Steel tubes 40 mm wide, 50 high and 12.5 kg are lifted by three parallel grippers, each with two jaws and a finger on both ends of each jaw: 3,600 fingers a year. Measure from the middle of the tube's underside, x outward and z up. The jaw's flat end face spans x = 22 to 150 and z = 170 to 198, with M8 threads at x = 36 and 136, z = 183; the gripper's body begins at z = 200. Each jaw presses with 1,150 N, opens 52 mm, and without a tube closes 8 mm further toward its mirrored partner. The tube may lie 30 mm off centre when the open jaws come down, and has 40 mm free beneath it. Should the squeeze fail, the fingers must still keep the tube from falling at 2 g. Expect coolant mist and steel dust.

Everything the finger does lies in one plane, so it is a flat profile, laser-cut from 10 mm S235 without tooling, tumbled and zinc-plated. Two 9 mm holes take the M8 screws.

The gripping edge stands at x = 20, 2 mm proud of the jaw. Below it a lip reaches 11 mm under the tube, 2 mm beneath it. A longer lip would soon strike its partner: closed empty, each tip stops 1 mm from the middle. Open, it clears the tube by 41 mm. The 1.5 mm corner radius stays below the tube's edge. The tip ends at z = -32.

Two fingers share a jaw's force, 575 N each. Where the leg is 60 mm wide, under the window, the stress is 575 x 83 / 6,000 = 8 MPa. The triangular window above saves about 0.17 kg; its strips, 30 and 16 mm wide, see more but stay far below yield. On one lip alone, the tube at 2 g gives under 3 MPa of bending anywhere in the lip.

CAD program (OpenSCAD, mm):

```openscad
// Finger, in its own plane: x outward, y up. The middle of the tube's underside lies at x = 0, y = -540.

$fn = 96;
eps = 0.01;

CLEAR_8 = 9;
YOKE_Z = -247;
CARRIER_T = 15;
GRIPPER = [450, 190, 78];
GRIPPER_TOP = YOKE_Z - CARRIER_T;
TUBE = [40, 4280, 50];
JAW_Z = GRIPPER_TOP - GRIPPER[2];
FINGER_T = 10;
TUBE_Z = -540;
LIP_X = TUBE[0] / 2 - 11;
LIP_Z = TUBE_Z - 2;
FINGER_TIP = -572;
CORNER_R = 6;
LIP_R = 1.5;

// Corners as [x, y, fillet radius]
FINGER_OUTLINE = [
    [TUBE[0] / 2, JAW_Z - 2, CORNER_R],
    [TUBE[0] / 2, LIP_Z, LIP_R],
    [LIP_X, LIP_Z, LIP_R],
    [LIP_X, LIP_Z - 8, LIP_R],
    [TUBE[0] / 2, FINGER_TIP, CORNER_R],
    [62, FINGER_TIP, CORNER_R],
    [80, -432, CORNER_R],
    [205, JAW_Z - 36, CORNER_R],
    [205, JAW_Z - 2, CORNER_R]
];
FINGER_WINDOW = [
    [50, JAW_Z - 42, CORNER_R],
    [50, JAW_Z - 88, CORNER_R],
    [150, JAW_Z - 42, CORNER_R]
];
FINGER_POINTS = [for (x = [36, 136]) [x, JAW_Z - 17]];

function xy(p) = [p[0], p[1]];
function unit(v) = v / norm(v);

// Arc of radius r that rounds corner p between its neighbours a and b
function fillet_arc(a, p, b, r, steps = 24) =
    let (
        u = unit(a - p),
        v = unit(b - p),
        half = acos(u * v) / 2,
        centre = p + unit(u + v) * r / sin(half),
        first = p + u * r / tan(half) - centre,
        start = atan2(first[1], first[0]),
        sweep = sign(cross(-u, v)) * (180 - 2 * half)
    )
    [for (i = [0 : steps])
        let (t = start + sweep * i / steps)
        centre + r * [cos(t), sin(t)]];

module rounded_polygon(corners) {
    n = len(corners);
    polygon([
        for (i = [0 : n - 1])
            each fillet_arc(
                xy(corners[(i + n - 1) % n]),
                xy(corners[i]),
                xy(corners[(i + 1) % n]),
                corners[i][2]
            )
    ]);
}

module finger() {
    difference() {
        linear_extrude(FINGER_T)
            rounded_polygon(FINGER_OUTLINE);

        translate([0, 0, -eps])
            linear_extrude(FINGER_T + 2 * eps) {
                rounded_polygon(FINGER_WINDOW);
                for (p = FINGER_POINTS)
                    translate(p)
                        circle(d = CLEAR_8);
            }
    }
}

finger();
```
